A ring magnet, Ø7.6 outside, Ø5.2 inside and 8 mm long, has to sit true on the thin shaft of a stepper motor and pass on up to 4.3 mN m. The datum is the face where the shaft's M3 thread ends. From there the shaft has a Ø2.3 relief for 1 mm, a Ø2.56 knurl for 2 mm, and a Ø2.48 seat that ends at 7.3 mm.

The magnet's middle belongs 4.3 mm from the datum, in line with the coils. A fixed bearing hub of Ø4.9 starts at 7.8 mm and must never be touched. In front, a fixed plate lies 0.3 mm before the datum. The motor warms to 80 °C. 30,000 a year.

The sleeve fills the space between shaft and magnet. Aluminium is light, which keeps the rotor quick, stays out of the magnetic circuit, and is soft enough for the steel knurl to bite. It is turned from bar, with bore and magnet seat cut in one chucking so that they run true to each other.

The Ø2.5 bore slides over the Ø2.48 seat, which centres it, and is gripped by the knurl. It is pushed up to the thread's end. A collar, Ø6.2 and 0.3 mm thick, stops the magnet so that its middle comes at 0.3 + 4 = 4.3 mm.

The outside is Ø5.15, which leaves 0.05 mm on the diameter for glue, and a 0.3 mm chamfer leads the magnet on. The sleeve ends at 7.3 mm, 0.5 mm short of the bearing hub. The magnet runs on past it and over the hub.

The model, in build123d:

```python
"""Magnet sleeve."""

from build123d import *

FRAME_L = 90
TIP_FLOOR = 0.8
CAN_H = 5
END_PLATE_T = 1.4
REAR_BUSH_L = 2.8
REAR_RECESS = 0.1
SEAM_Y = FRAME_L + CAN_H
END_PLATE_Y = SEAM_Y + CAN_H
SPRING_Y = END_PLATE_Y + END_PLATE_T
REAR_BUSH_Y = SPRING_Y - REAR_RECESS
TIP_JOURNAL_L = 1.9
THREAD_SECTION, THREAD_SECTIONS = 2, 44
THREAD_END = TIP_JOURNAL_L + THREAD_SECTION * THREAD_SECTIONS
SHOULDER_GAP = 0.5  # neither shoulder nor sleeve ever touches the rear bush
SEAT_END = REAR_BUSH_Y - REAR_BUSH_L - SHOULDER_GAP - TIP_FLOOR
MAGNET_BORE_D = 5.2
SLEEVE_D, SLEEVE_BORE_D, SLEEVE_L = MAGNET_BORE_D - 0.05, 2.5, SEAT_END - THREAD_END
SLEEVE_COLLAR_D, SLEEVE_COLLAR_L, SLEEVE_CHAMFER = 6.2, 0.3, 0.3
ON_BASE = (Align.CENTER, Align.CENTER, Align.MIN)

with BuildPart() as sleeve:
    Cylinder(SLEEVE_D / 2, SLEEVE_L, align=ON_BASE)
    chamfer(sleeve.edges().group_by(Axis.Z)[-1], SLEEVE_CHAMFER)
    Cylinder(SLEEVE_COLLAR_D / 2, SLEEVE_COLLAR_L, align=ON_BASE)
    Cylinder(SLEEVE_BORE_D / 2, SLEEVE_L, align=ON_BASE, mode=Mode.SUBTRACT)

result = sleeve.part
```
